- Task: carry the neutral current, up to 840 A, from a flexible link to a circuit breaker's terminal.
- Datum: midway between the terminal's two M12 bolts, on its left face. x is to the right, y to the rear.
- Breaker terminal: upright blade, 80 mm high, with bolts 20 mm above and below the datum. It reaches back to y = 25.
- Flexible link: tinned copper, 80 mm wide, centred at x = −417.5, with its rear face at y = 65. Two M12 bolts on a diagonal of its lower end, whose middle is level with the datum: seen from the front, one is 20 mm to the left and 20 mm below that middle, the other 20 mm to the right and 20 mm above.
- Insulating wall at x = −253.5 to −243.5: slot 11 mm wide and 80 high, centred at y = 70 and level with the datum. The wall is in two halves, which close on the bar from above and below.
- Current transformer: window 12 x 82 mm, occupying x = −77.5 to −37.5. It is slid on from the link's end.
- Air at about 60 °C round the link's end, in the transformer bay; the breaker's end is inside a vented panel.
- 60 a year.

The link and the breaker's blade stand at right angles, so one bend joins them. An 80 x 10 mm bar on edge matches both contact faces and passes through the slot and the transformer's window. It carries 840/800 = 1.05 A/mm², which allows aluminium, lighter and cheaper than copper here. Alloy 6101-T6 is made for conductors.

The bend has a 25 mm inside radius, because hard bar cracks if bent sharply. The long leg stays straight up to x = −35, which is 2.5 mm past the current transformer's place. The short leg is flat from y = 40 forward, so the blade, which ends at y = 25, bears on flat metal only.

Each end runs 20 mm past the centre of its last bolt hole. All four holes are 13.5 mm, which gives the M12 bolts play between fixed neighbours. The bar is tinned at its joints, since bare aluminium oxidises and corrodes against copper.

CAD program (FreeCAD, mm):

```python
"""Entry bar N. The brief's datum lies at x = -27.5, y = -600, z = 0 here."""

import math

import FreeCAD as App
import Part
from FreeCAD import Vector

CLEAR = {4: 4.5, 5: 5.5, 6: 6.6, 8: 9, 10: 11, 12: 13.5, 16: 17.5}  # ISO 273 clearance holes
BAR_W, BAR_T, BAR_PITCH = 80, 10, 40  # DIN 43673 bar end 80
BAR_R = 25
POLE_XS = (-20, 65, 150, 235)
BLADE_T = 15
ENTRY_BOLT_Y = -600
ENTRY_YS, DROP_X = (-530, -455, -380, -305), -445
X, Y, Z = Vector(1, 0, 0), Vector(0, 1, 0), Vector(0, 0, 1)


def cross_lap(at):
    """Two bolts on the diagonal, where bars cross."""
    return [(at[0] + a, at[1] + a) for a in (-BAR_PITCH / 2, BAR_PITCH / 2)]


def entry_bar(pole):
    """From the flexible link, through the insulating wall, to the breaker's terminal."""
    x, y = POLE_XS[pole] - BLADE_T / 2, ENTRY_YS[pole] + BAR_T / 2
    left, end, bottom = DROP_X - BAR_W / 2, ENTRY_BOLT_Y - 20, -BAR_W / 2
    outer_r = BAR_R + BAR_T
    centre = Vector(x - outer_r, y - outer_r, bottom)
    diagonal = Vector(math.sqrt(0.5), math.sqrt(0.5), 0)

    a = Vector(left, y, bottom)
    b = Vector(centre.x, y, bottom)
    c = Vector(x, centre.y, bottom)
    d = Vector(x, end, bottom)
    e = Vector(x - BAR_T, end, bottom)
    f = Vector(x - BAR_T, centre.y, bottom)
    g = Vector(centre.x, y - BAR_T, bottom)
    h = Vector(left, y - BAR_T, bottom)
    profile = Part.Wire([
        Part.makeLine(a, b),
        Part.Arc(b, centre + diagonal * outer_r, c).toShape(),
        Part.makeLine(c, d),
        Part.makeLine(d, e),
        Part.makeLine(e, f),
        Part.Arc(f, centre + diagonal * BAR_R, g).toShape(),
        Part.makeLine(g, h),
        Part.makeLine(h, a),
    ])
    bar = Part.Face(profile).extrude(Z * BAR_W)

    holes = [
        Part.makeCylinder(CLEAR[12] / 2, BAR_T + 2, Vector(hx, y - BAR_T - 1, hz), Y)
        for hx, hz in cross_lap((DROP_X, 0))
    ]
    holes += [
        Part.makeCylinder(CLEAR[12] / 2, BAR_T + 2, Vector(x - BAR_T - 1, ENTRY_BOLT_Y, hz), X)
        for hz in (-BAR_PITCH / 2, BAR_PITCH / 2)
    ]
    return bar.cut(holes)


result = entry_bar(0)
Part.show(result)
```
